A toy's hand-turned turret has to stay on its hull and hold its direction. This part sits inside the hull, on the lower end of the turret's hollow spigot, and turns with it. Take that end face as z 0, up positive, in mm.

- Spigot: 15.8 across, with screw pilots for 2.6 screws at x ±4.9.
- Lamp plugs come down through it at y ±3.6, in ways 4.8 × 3.8.
- Hull collar: lower face at z 0.2, radius 8.1 to 9.7 at front and rear; at the sides it runs round the gaps for the turret's stops, radius 10.4 to 11.9.
- Hull click ring: lower edge at z 1.0, radius 14.2 to 15.8, with V grooves 0.6 deep every 7.5°, within 45° of each side.
- Holding torque: 30 to 70 mN m.
- The turret may be pulled up with 90 N.
- 100,000 a year; no adjustment, no grease.

Holding down and clicking can share one piece if the material springs and slides well, so it is injection moulded in acetal, 1.5 mm thick, with a flat parting.

A disc 24 across lies under the hull collar with 0.2 play and takes the upward pull, 45 N on each of two screws. A slot 4.8 × 11 lets both plugs through between the screw holes.

Outside the disc two arms, 4 wide, run 75° round at radius 15, about 20 mm long. Each carries a nose 1.95 high, pointing up, its tip blunted 0.15 short of a point. In a groove the arm stays bent by 0.5, so there is no rattle; over a crest it bends 0.95. Taken as a straight cantilever that needs 1.1 N and gives about 15 MPa, low enough for long use. With 45° flanks the holding torque is estimated at 45 mN m, still to be tested. Two opposite arms keep the push on the turret even.

CAD program (build123d, mm):

```python
"""Yaw retainer. Its top face at z = 0: it holds the turret down, and its two sprung arms click under the pedestal."""

import math
from build123d import *

ARC = "arc"  # marks the middle point of an arc in an outline
WALL = 1.5
DRAFT = 1.2
CLEAR_D = 3
SPIGOT_SCREW = 4.9
WIRE_Y, WIRE_WAY = 3.6, (4.8, 3.8)  # each lamp's plug passes down the spigot
CLICK_DEEP = 0.6
CLICK_PRELOAD = 0.5
RETAINER_R = 12
ARM_RADII = (13, 17)
ARM_SWEEP = 75


def inset(outline, by):
    """The outline with every edge moved inward."""
    p, n = [complex(*q[:2]) for q in outline], len(outline)
    way = lambda i, j: (p[j % n] - p[i % n]) / abs(p[j % n] - p[i % n])
    inward = 1j if sum((p[i - 1].conjugate() * p[i]).imag for i in range(n)) > 0 else -1j
    moved = []
    for i, q in enumerate(outline):
        before, after = way(i - 1, i), way(i, i + 1)
        if ARC in q:
            before = after = before * after / way(i - 1, i + 1)
        if ARC in outline[i - 1]:
            before *= way(i - 2, i) / way(i - 2, i - 1)
        if ARC in outline[(i + 1) % n]:
            after *= way(i, i + 2) / way(i + 1, i + 2)
        spot = p[i] + by * inward * (before + after) / (1 + (before.conjugate() * after).real)
        moved.append((spot.real, spot.imag, *q[2:]))
    return moved


def loop(outline, plane=Plane.XY):
    """The outline as a closed wire of lines and arcs."""
    p, n = [plane.from_local_coords(q[:2]) for q in outline], len(outline)
    return Wire([Edge.make_three_point_arc(p[i], p[(i + 1) % n], p[(i + 2) % n]) if ARC in outline[(i + 1) % n] else Edge.make_line(p[i],
            p[(i + 1) % n])
                 for i in range(n) if ARC not in outline[i]])


def lofted(*levels, plane=Plane.XY):
    """A ruled solid through (height, outline) levels."""
    return Solid.make_loft([loop(outline, plane.offset(height)) for height, outline in levels], ruled=True)


def prism(outline, start, end, draft=DRAFT, bevel=0, plane=Plane.XY):
    """The outline drawn from start to end, narrowing by the draft, with a bevel round its far edge."""
    lean, edge = math.tan(math.radians(draft)), end - math.copysign(bevel, end - start)
    levels = [(start, outline), (edge, inset(outline, lean * abs(edge - start)))]
    return lofted(*levels, *[(end, inset(levels[1][1], bevel))] * bool(bevel), plane=plane)


def polar(r, degrees):
    return r * math.cos(math.radians(degrees)), r * math.sin(math.radians(degrees))


def sector(r0, r1, a0, a1):
    middle = (a0 + a1) / 2
    return [polar(r1, a0), (*polar(r1, middle), ARC), polar(r1, a1), polar(r0, a1), (*polar(r0, middle), ARC), polar(r0, a0)]


r0, r1 = ARM_RADII
with BuildPart() as retainer:
    with BuildSketch():
        Circle(RETAINER_R)
        for nose in (90, 270):
            add(Face(loop(sector(r0, r1, nose - ARM_SWEEP, nose + 7))))
            add(Face(loop(sector(RETAINER_R - 1, r1, nose - ARM_SWEEP - 22, nose - ARM_SWEEP))))
        RectangleRounded(WIRE_WAY[0], 2 * WIRE_Y + WIRE_WAY[1], 0.6, mode=Mode.SUBTRACT)
        with Locations((SPIGOT_SCREW, 0), (-SPIGOT_SCREW, 0)):
            Circle(CLEAR_D / 2, mode=Mode.SUBTRACT)
    extrude(amount=-WALL)
    high = 1 + CLICK_DEEP + CLICK_PRELOAD
    with PolarLocations(0, 2, start_angle=90):
        add(prism([(-0.9, 0), (0.9, 0), (0.8, high - 0.8), (0.15, high - 0.15), (-0.15, high - 0.15), (-0.8, high - 0.8)], r0 + 0.4, r1 - 0.4, 0,
                  plane=Plane.YZ))

result = retainer.part
```
